Chassis of a palm-size quadcopter; 200,000 a year. Datum: body axis, nose along +X, heights above ground, mm.
- Arms: fold axes at radius 23, at 45° and every 90°. Barrels span heights 11.15 to 19.15, bore 6.25, foot recessed up to 12.6 from 125° to 265° off the open arm. Each stops after 100° anticlockwise. Two 0.5 leads circle the axis at 14.7 to 16.2.
- Shell: inner radius 18.3 at height 9.7. A 2.9 boss on each fold axis ends at 15.4 and takes a 1.4 x 5 screw from below. A notch at the tail, 8.4 wide and open below, clears the charging socket, whose underside is at 13.25; the frame closes the notch beneath it.
- Cell: 25 x 20 x 7, centre X 0.5, top 12.95, plus 0.4 tape and a 2 x 17 board behind; leaves downward.
- Flight board: 0.8 thick, underside 15.7; 1.4 x 5 screws at Y ±14.3, 1.2 locating holes at (-14.7, ±5.9).
- Belly hooks: outer faces 14.65 out along each arm's line, 3 aside, away from nose and tail; barb undersides at 12.0. Lamps on the board shine down through belly slots 13.1 out on the same lines.
- Belly rim: lips inside the shell, radius 17.2 to 18.1, up to 10.5, from -17° to 17°, 58° to 122° and 238° to 302° off the nose.
- Drop: cell pulls down 70 N.

One piece has to place four hinges, a cell and a board against each other, so I mould it in ABS.

- **Hinges:** each lug carries a 6.1 mm journal, which leaves the barrel 0.15 mm play. A 40° key in the barrel's 140° recess gives the 100° swing.
- **Post:** above the journal it narrows to 4.8 mm. That leaves 0.7 mm beside it for the 0.5 mm leads.
- **Screw:** the shell's boss lands on a shoulder in the post, so tightening never pinches the arm.
- **Cell:** the well is open below. A bridge 8.6 mm wide takes the tape; it and its side walls are 2 mm thick for the drop. There, 70 N through 15 mm of tape, on a 20.8 mm span with stiff ends, bends it with 150 N mm. At 1 mm thick that would be 105 MPa, and ABS yields near 40; at 2 mm it is 26 MPa. The walls reach out so near the board's screw posts that a slit of 0.2 mm at most would be left, too thin for the mould's steel, so a web joins each wall to its post over the full height. The bridge ends at 15.35 mm, 0.35 mm under the board, so the board's underside stays bare over it.
- **Drop load:** the 1.1 mm plate alone would be soft round the well. A rib on each side, 1.1 mm thick and 3.65 mm high, runs from lug to lug through the board's screw post and behind the hook ledges.
- **Belly:** the ledges end at 11.85 mm, so the barbs close with 0.15 mm to spare.
- **Board:** two 1 mm pegs locate it and two posts hold it.

The model, in FreeCAD:

```python
"""Frame."""

import math
import FreeCAD as App
import Part
from FreeCAD import Vector

HINGE_R = 23  # centre to each fold hinge
ARM_ANGLES = (0, 90, 180, 270)
WALL = 1
DRAFT, SHUT_OFF = 1, 3  # lean of walls, and of faces on which the mould's halves meet
SEAM_Z = 9.7
WAIST_Z, BODY_R, SIDE_R = 13.8, 19.6, 22
ROOM_R = 18.3  # inside, at the seam
USB_NOTCH = 8.4
LUG_D, LUG_TOP, LUG_NECK = 9.8, 11, 6.6  # lug and barrel flare downward as one cone
LUG_DISH_D, LUG_DISH = 7.4, 0.5
BARREL_D = 8.6
LEAD_SLOT_Z = 14.7
KEY_START, KEY_END, KEY_TOP = 225, 265, 12.3  # key on the lug, flush with the barrel: the arm's stop at both ends
BARREL_BORE, JOURNAL_PLAY = 6.25, 0.15
POST_D, POST_TOP = 4.8, 17.1  # on the frame's journal; the leads are laid round it
BOSS_D, BOSS_Z, BOSS_PLAY = 2.9, 15.4, 0.15  # the shell's screw boss, inside the post
HEAD_HOLE = 3
HEAD_SEAT_Z = 14.4
SCREW_D = 1.4
PILOT_D = 1.1
PILOT_DEPTH = 4.8
CLEAR_D = 1.7
SLOT_OFFSET = 3  # the belly's hooks and lamp slots lie beside each arm's line, away from nose and tail
LAMP_SLOT_R = 13.1
HOOK_R = 14.65
HOOK_W = 2
HOOK_Z = 12
HOOK_PLAY = 0.1
BARB_ROOM = 0.15
RIM_PLAY = 0.2
PLATE_R, PLATE_T = 17, 1.1
WEBS = ((19, 45), (135, 225), (315, 341))  # between the belly's lips the plate runs out to the shell, round the well's corners
SILL_TOP = 12.8
CELL_PLAY = 0.5
TRAY_L, LEDGE_REACH, ROOF_T, HOOK_WAY = 8.6, 3.5, 1, 5
TRAY_T = 2  # the tray's bridge and side walls, which hold the taped cell in a drop
BOARD_POST_Y, BOARD_POST_D = 14.3, 3.2
RIB_T, RIB_R, RIB_ROUND = 1.1, 15.6, 2.5  # a rib on each side, through the board's post and behind the hooks' ledges
PEG_X, PEG_Y, PEG_D, PILLAR_D = -14.7, 5.9, 1, 2
CELL_L, CELL_W, CELL_T, CELL_X, CELL_Z = 25, 20, 7, 0.5, 5.95  # pouch cell 702025
GUARD_L = 2
GUARD_W = 17
BOARD_Z = 15.7
BOARD_T = 0.8
CELL_TAPE = (8, 15, 0.4)
SLOPE = math.tan(math.radians(DRAFT))
RIM_R = BODY_R - SIDE_R + math.sqrt(SIDE_R ** 2 - (WAIST_Z - SEAM_Z) ** 2)
CELL_TOP, BOARD_TOP = CELL_Z + CELL_T, BOARD_Z + BOARD_T
TRAY_Z = CELL_TOP + CELL_TAPE[2]
WELL_FRONT = CELL_X + CELL_L / 2 + CELL_PLAY
LEDGE_R, LEDGE_Z = HOOK_R + HOOK_PLAY, HOOK_Z - BARB_ROOM
FLARE = math.degrees(math.atan((LUG_D - BARREL_D) / 2 / (WAIST_Z - SEAM_Z)))
HOLLOW = -0.002  # radius at the foot of a hollow corner, which opens upward as a cone
Z_AXIS = Vector(0, 0, 1)


def polar(r, angle):
    return r * math.cos(math.radians(angle)), r * math.sin(math.radians(angle))


def tapered(corners, z0, z1, taper):
    """A prism on counterclockwise corners (x, y, radius), hollow ones with a negative radius; its sides lean in from z0."""
    sections = []
    for z in (z0, z1):
        inset = (z - z0) * math.tan(math.radians(taper))
        bends = []
        for i, (x, y, r) in enumerate(corners):
            xa, ya, _ = corners[i - 1]
            xb, yb, _ = corners[(i + 1) % len(corners)]
            # outward normals of the sides before and after the corner
            n0 = Vector(y - ya, xa - x, 0).normalize()
            n1 = Vector(yb - y, x - xb, 0).normalize()
            mitre = (n0 + n1) * (1 / (1 + n0.dot(n1)))
            if r:
                centre = Vector(x, y, z) - mitre * r
                bends.append([centre + n * (r - inset) for n in (n0, (n0 + n1).normalize(), n1)])
            else:
                bends.append([Vector(x, y, z) - mitre * inset])
        edges = []
        for i, bend in enumerate(bends):
            edges.append(Part.LineSegment(bends[i - 1][-1], bend[0]).toShape())
            if len(bend) == 3:
                edges.append(Part.Arc(*bend).toShape())
        sections.append(Part.Wire(edges))
    return Part.makeLoft(sections, True, True)


def block(x0, x1, y0, y1, z0, z1, taper=0):
    """A block between six faces; with taper, its sides lean in from z0."""
    x0, x1 = sorted((x0, x1))
    y0, y1 = sorted((y0, y1))
    if not taper:
        return Part.makeBox(x1 - x0, y1 - y0, z1 - z0, Vector(x0, y0, z0))
    return tapered([(x0, y0, 0), (x1, y0, 0), (x1, y1, 0), (x0, y1, 0)], z0, z1, taper)


def pin(d, z0, z1, taper=0, at=(0, 0)):
    """An upright pin of diameter d at z0; with taper, it narrows toward z1."""
    foot, way, height = Vector(at[0], at[1], z0), Vector(0, 0, z1 - z0), abs(z1 - z0)
    if not taper:
        return Part.makeCylinder(d / 2, height, foot, way)
    return Part.makeCone(d / 2, d / 2 - height * math.tan(math.radians(taper)), height, foot, way)


def chamfer_top(shape, size=0.2):
    """Chamfer a pin's top edge."""
    return shape.makeChamfer(size, [max(shape.Edges, key=lambda e: e.CenterOfMass.z)])


def sector(r, start, end, z0, z1):
    """A slice of a disc about Z, from one angle to the other."""
    return Part.makeCylinder(r, z1 - z0, Vector(0, 0, z0), Z_AXIS, end - start).rotated(Vector(), Z_AXIS, start)


def running_d(z):
    """The barrel's bore less its play: the journal follows the bore's draft."""
    return BARREL_BORE - JOURNAL_PLAY + abs(z - LEAD_SLOT_Z) * SLOPE


def flare():
    return pin(LUG_D, SEAM_Z, WAIST_Z, FLARE)


def turned(angle, x, y):
    """The place at (x, y) in a frame turned about Z."""
    return App.Placement(Vector(), App.Rotation(Z_AXIS, angle)) * App.Placement(Vector(x, y, 0), App.Rotation())


def copies(shape, places):
    return [shape.transformed(place.toMatrix()) for place in places]


HINGES = [turned(45 + angle, HINGE_R, 0) for angle in ARM_ANGLES]
SLOT_LINES = [turned(45 + angle, 0, side * SLOT_OFFSET) for angle, side in zip(ARM_ANGLES, (1, -1, 1, -1))]


def cell_well():
    """The pouch with its play all round, and a narrower bay for its protection board."""
    ease = 2 * CELL_PLAY + 0.2
    x0, x1 = CELL_X - (CELL_L + ease) / 2, CELL_X + (CELL_L + ease) / 2
    y, guard_y = (CELL_W + ease) / 2, (GUARD_W + ease) / 2
    corners = [
        (x1, -y, 1), (x1, y, 1), (x0, y, 1), (x0, guard_y, HOLLOW),
        (x0 - GUARD_L, guard_y, 1), (x0 - GUARD_L, -guard_y, 1), (x0, -guard_y, HOLLOW), (x0, -y, 1),
    ]
    return tapered(corners, SEAM_Z, TRAY_Z, SHUT_OFF)


def lower_lug():
    """The lug with the barrel's journal and key, and the post that stands before the leads are laid."""
    journal = chamfer_top(pin(running_d(LUG_TOP), LUG_TOP, LEAD_SLOT_Z, DRAFT / 2))
    post = chamfer_top(pin(POST_D, LEAD_SLOT_Z, POST_TOP))
    base = block(-LUG_D, LUG_D, -LUG_D, LUG_D, SEAM_Z, LUG_TOP)
    key = sector(LUG_D, KEY_START, KEY_END, LUG_TOP, KEY_TOP)
    lug = flare().common(base.fuse(key)).removeSplitter()
    neck = block(PLATE_R - HINGE_R - 1.2, 0, -LUG_NECK / 2, LUG_NECK / 2, SEAM_Z, LUG_TOP, DRAFT)
    lug = lug.multiFuse([journal, post, neck]).removeSplitter()
    for hole in (
        pin(LUG_DISH_D, SEAM_Z, SEAM_Z + LUG_DISH, 15),
        pin(HEAD_HOLE + 0.05, SEAM_Z, HEAD_SEAT_Z, DRAFT * 0.6),
        pin(CLEAR_D, HEAD_SEAT_Z, BOSS_Z),
        pin(BOSS_D + BOSS_PLAY, BOSS_Z, POST_TOP),
    ):
        lug = lug.cut(hole)
    return lug.removeSplitter()


def side_rib():
    """From lug to lug, past the hooks' windows: it carries cell, board and belly in a hard landing."""
    inner, outer = [[(*polar(r, 45), 0), (r * math.sqrt(2) - y, y, bend), (y - r * math.sqrt(2), y, bend), (*polar(r, 135), 0)]
                    for r, y, bend in ((RIB_R, BOARD_POST_Y - RIB_T / 2, HOLLOW),
                                       (RIB_R + RIB_T, BOARD_POST_Y + RIB_T / 2, RIB_ROUND))]
    return tapered(outer + inner[::-1], SEAM_Z, TRAY_Z, DRAFT / 2)


side, front, roof = CELL_W / 2 + CELL_PLAY + TRAY_T + 0.1, WELL_FRONT + WALL + 0.1, TRAY_Z + ROOF_T
frame = pin(2 * PLATE_R, SEAM_Z, SEAM_Z + PLATE_T, DRAFT)
frame = frame.multiFuse([sector(ROOM_R - RIM_PLAY, start, end, SEAM_Z, SEAM_Z + PLATE_T) for start, end in WEBS]).removeSplitter()
frame = frame.multiFuse(copies(lower_lug(), HINGES)).removeSplitter()

# cell tray: a bridge on two side walls, to which the cell is taped, and a front wall with a ledge
frame = frame.multiFuse([
    block(-TRAY_L / 2, TRAY_L / 2, -side, side, SEAM_Z, TRAY_Z + TRAY_T, DRAFT),
    block(front - LEDGE_REACH - WALL, front, -TRAY_L / 2, TRAY_L / 2, SEAM_Z, roof, DRAFT),
]).removeSplitter()

# windows and ledges for the belly's hooks
ledge = block(LEDGE_R - 0.5, LEDGE_R + WALL, -HOOK_W / 2 - 0.2, HOOK_W / 2 + 0.2, SEAM_Z, LEDGE_Z)
window = block(LAMP_SLOT_R - 2.3, LEDGE_R, -HOOK_W / 2 - 0.3, HOOK_W / 2 + 0.3, SEAM_Z, HOOK_Z)
frame = frame.multiFuse(copies(ledge, SLOT_LINES)).removeSplitter()
for cutter in copies(window, SLOT_LINES):
    frame = frame.cut(cutter)

# the windows open squarely into the cell's well
opening = block(-HOOK_WAY / 2 + 0.2, HOOK_WAY / 2 - 0.2, -WALL, WALL, SEAM_Z, HOOK_Z)
for x in (-1, 1):
    for y in (-1, 1):
        frame = frame.cut(opening.translated(Vector(x * (TRAY_L + HOOK_WAY) / 2, y * (CELL_W / 2 + CELL_PLAY), 0)))
frame = frame.removeSplitter()

rib = side_rib()
frame = frame.multiFuse([rib, rib.rotated(Vector(), Z_AXIS, 180)]).removeSplitter()

for y in (-1, 1):
    frame = frame.multiFuse([
        pin(BOARD_POST_D + 0.2, SEAM_Z, BOARD_Z, DRAFT, (0, y * BOARD_POST_Y)),
        block(-1.2, 1.2, y * (side - 0.5), y * (BOARD_POST_Y - 1), SEAM_Z, TRAY_Z + TRAY_T, DRAFT / 2),  # wall and post stand too close for a slit
    ]).removeSplitter()
    frame = frame.cut(pin(PILOT_D, BOARD_Z - PILOT_DEPTH, BOARD_Z, 0, (0, y * BOARD_POST_Y)))
    frame = frame.cut(pin(SCREW_D + 0.1, BOARD_Z, BOARD_Z - 0.4, 30, (0, y * BOARD_POST_Y)))
    frame = frame.multiFuse([
        pin(PILLAR_D + 0.2, SEAM_Z, BOARD_Z, DRAFT, (PEG_X, y * PEG_Y)),
        block(PEG_X - PILLAR_D, PEG_X, y * PEG_Y - 0.5, y * PEG_Y + 0.5, SEAM_Z, roof, DRAFT / 2),
        chamfer_top(pin(PEG_D, BOARD_Z, BOARD_TOP, 0, (PEG_X, y * PEG_Y))),
    ]).removeSplitter()

# the sill that closes the shell's notch under the charging socket
sill = pin(2 * RIM_R, SEAM_Z, SILL_TOP, DRAFT)
sill = sill.cut(pin(2 * (RIM_R - WALL - 0.1), SEAM_Z + PLATE_T, BOARD_Z, -DRAFT))
sill = sill.common(block(-BODY_R, -PLATE_R + 1, -USB_NOTCH / 2 + 0.1, USB_NOTCH / 2 - 0.1, SEAM_Z, BOARD_Z, DRAFT))
frame = frame.fuse(sill).removeSplitter()

frame = frame.cut(cell_well()).removeSplitter()

result = frame
Part.show(result)
```
